The column of a nursery kiosk is open at the back so that leads can be laid in it. Please design the lid.

Take the middle of the column's foot as datum. The opening is 315 mm high, 202 mm wide at the foot and 169 mm at the top. A flat margin 48 mm wide runs up each side. It has M4 threads at heights 25, 157.5 and 290 mm, which lie 110, 103 and 96 mm from the middle. The base lies directly below and the torso directly above, and both reach further back than the lid.

The lid carries no load. Staff take it off for service, children can touch its edges, and it is wiped daily. We build 1,000 a year.

With no load to carry, the lid is a flat blank of 1 mm DC01 steel, laser-cut and powder coated. It tapers with the column, from 242 mm wide at the foot to 209 mm at the top, and so laps each margin by 20 mm. That covers the opening and puts the screws in the middle of the lap.

It is 313 mm high, which leaves 1 mm to the base and 1 mm to the torso, so it comes straight off to the rear without scraping either. Six 4.5 mm holes give the M4 screws some play. Corners are rounded to 3 mm and the outline's edges are broken by 0.3 mm on both faces, since small hands can reach them.

The model, in FreeCAD:

```python
"""Column cover, drawn lying flat: y runs up the column from the middle of its foot, z through the sheet."""

from math import radians, tan

import FreeCAD as App
import Part
from FreeCAD import Vector

LIGHT = 1
EDGE_BREAK = 0.3  # brushed onto both sides of the cut edges that a hand can meet
CLEAR = {2.2: 2.5, 2.5: 2.8, 2.9: 3.2, 3: 3.4, 4: 4.5, 5: 5.5, 6: 6.6}
COLUMN_W = 298
COLUMN_H = 315
COLUMN_TAPER = 3
COLUMN_RETURN, COVER_LAP = 48, 20  # width of the column's margin, and how far the lid laps it


def slope(degrees):
    return tan(radians(degrees))


def column_half(z):
    return COLUMN_W / 2 - z * slope(COLUMN_TAPER)


COVER_SCREWS = [(s * (column_half(z) - COLUMN_RETURN + COVER_LAP / 2), z) for s in (-1, 1) for z in (25, COLUMN_H / 2, COLUMN_H - 25)]


def holes(part, d, points, depth=4):
    """Round holes that reach depth to both sides of the XY plane."""
    return part.cut([Part.makeCylinder(d / 2, 2 * depth, Vector(x, y, -depth)) for x, y in points])


def break_edges(sheet, t, size):
    """Breaks the cut edges along both faces of a sheet that is t thick; size 0 leaves it as cut."""
    if not size:
        return sheet
    return sheet.makeChamfer(size, [e for e in sheet.Edges if abs(e.CenterOfMass.z - t / 2) > 0.01])


edge = EDGE_BREAK

low, high = 1, COLUMN_H - 1
foot, top = (column_half(z) - COLUMN_RETURN + COVER_LAP for z in (low, high))
outline = Part.makePolygon([
    Vector(-foot, low, 0),
    Vector(foot, low, 0),
    Vector(top, high, 0),
    Vector(-top, high, 0),
    Vector(-foot, low, 0),
])
cover = Part.Face(outline).extrude(Vector(0, 0, LIGHT))
corners = [e for e in cover.Edges if abs(e.CenterOfMass.z - LIGHT / 2) < 0.01]
cover = cover.makeFillet(3, corners)
cover = break_edges(cover, LIGHT, edge)
cover = holes(cover, CLEAR[4], COVER_SCREWS)

result = cover
Part.show(result)
```
